Coarse focus on a microscope needs a shaft that lifts 10 N by 37.7 mm a turn through a rack of module 0.5, 20° pressure angle, and lets a separate 3 mm fine-focus shaft run through its middle. Measured from the stand's middle, near side positive, it turns in a 13 mm sleeve bore from -47.4 to 60.7 mm, into which it is pushed from the near end; the rack lies at -12 to -17 with its pitch line 6 mm from the axis, and a set screw presses on the sleeve at -32. A gear with a hub 6.03 mm across and 8 mm long is pressed into the near end, its face at 60.8, and the far knob's hub, bored 13 mm from -47.5 to -57.2, grips with an M4 set screw at -54.1; a hand can force the knobs against their stop with 500 N mm, and we build 3,000 a year.

A lift of 37.7 mm a turn asks for a 6 mm pitch radius, which is 24 teeth of module 0.5. The shaft is turned from free-cutting steel and the teeth are hobbed into it, so no joint lies between pinion and shaft.

The tooth tips are turned to 12.96 mm like the journals, and the whole shaft slides through the 13 mm bore. The teeth are 7 mm wide, 1 mm more than the rack on each side. Necks of 10.4 mm lie below the 10.75 mm root circle, so the hob runs out freely. The far neck reaches to -41 and keeps clear of the sleeve where the set screw presses on it.

A 5 mm bore leaves 1 mm round the fine shaft. It opens to 6 mm for 9 mm at the near end, for the gear's hub. A flat at the far end takes the knob's set screw. Shear in the neck is 500 x 5.2 / (π/2 x (5.2⁴ - 2.5⁴)) = 2.4 MPa.

CAD program (build123d, mm):

```python
"""Pinion shaft."""

import math
from build123d import *

def sin(angle):
    return math.sin(math.radians(angle))


def cos(angle):
    return math.cos(math.radians(angle))


def tan(angle):
    return math.tan(math.radians(angle))


def polar(radius, angle):
    return radius * cos(angle), radius * sin(angle)


LOW = (Align.CENTER, Align.CENTER, Align.MIN)
GUIDE_BACK = 40
RACK_MODULE = 0.5
PINION_TEETH = 24
RACK_BACKLASH = 0.08
PINION_FACE = (-18, -11)
PINION_D = 13
RING_AT = 47.5
TENSION_T = 4
TAB_T = 1
HUB_T = 6
BACKLASH = 0.06
WAVES = {"Tension spring": (28, 20.3, 0.3, 0.9), "Hinge spring": (34.6, 29, 0.4, 1.7)}  # outside, bore, sheet, free height
SQUEEZE = 0.2  # they sit so much under it, and push with 49 and 66 N
HUB_AT = RING_AT + TENSION_T + TAB_T + WAVES["Tension spring"][3] - SQUEEZE
HUB_FACE = HUB_AT + HUB_T
GEARS_AT = HUB_FACE + 1.6


def turned(profile):
    with BuildPart() as part:
        with BuildSketch(Plane.XZ):
            Polygon(*profile, align=None)
        revolve(axis=Axis.Z)
    return part.part


def teeth(count, module, shift=0.0, backlash=BACKLASH, start=0.0):
    """Outline of an involute gear with a tooth at the angle start."""
    pitch = module * count / 2
    base, root, tip = pitch * cos(20), pitch + (shift - 1.25) * module, pitch + (shift + 1) * module
    involute = lambda r: math.sqrt(max(r * r / base**2 - 1, 0)) - math.acos(min(base / r, 1))
    half = lambda r: math.degrees((math.pi * module / 2 + 2 * shift * module * tan(20) - backlash) / (2 * pitch) + involute(pitch) - involute(r))
    flank = [root, (root + tip) / 2, tip]
    with BuildSketch() as outline:
        with BuildLine():
            for k in range(count):
                at = start + 360 * k / count
                rise, fall = ([polar(r, at + side * half(r)) for r in flank] for side in (-1, 1))
                ThreePointArc(*rise)
                Line(rise[-1], fall[-1])
                ThreePointArc(*fall[::-1])
                Line(fall[0], polar(root, at + 360 / count - half(root)))
        make_face()
    return outline.sketch


JOURNAL, PINION_NECK, PINION_END, WHEEL_HUB = PINION_D / 2 - 0.02, 5.2, -HUB_FACE + 2.5, (6, 8)
PINION_SHAFT = [(2.5, PINION_END), (JOURNAL - 0.3, PINION_END), (JOURNAL, PINION_END + 0.3), (JOURNAL, -GUIDE_BACK - 1), (PINION_NECK, -GUIDE_BACK - 1), (PINION_NECK, PINION_FACE[0]),
                (JOURNAL, PINION_FACE[0]), (JOURNAL, PINION_FACE[1]), (PINION_NECK, PINION_FACE[1]), (PINION_NECK, PINION_FACE[1] + 12), (JOURNAL, PINION_FACE[1] + 12), (JOURNAL, GEARS_AT),
                (WHEEL_HUB[0] / 2, GEARS_AT), (WHEEL_HUB[0] / 2, GEARS_AT - WHEEL_HUB[1] - 1), (2.5, GEARS_AT - WHEEL_HUB[1] - 1)]
PINION_FLAT = 5.7

with BuildPart() as shaft:
    add(turned(PINION_SHAFT))
    with BuildSketch(Plane.XY.offset(PINION_FACE[0])):
        Circle(PINION_D)
        add(teeth(PINION_TEETH, RACK_MODULE, backlash=RACK_BACKLASH), mode=Mode.SUBTRACT)
    extrude(amount=PINION_FACE[1] - PINION_FACE[0], mode=Mode.SUBTRACT)
    with Locations((PINION_FLAT + 1, 0, PINION_END)):
        Box(2, PINION_D, 6, align=LOW, mode=Mode.SUBTRACT)

result = shaft.part
```
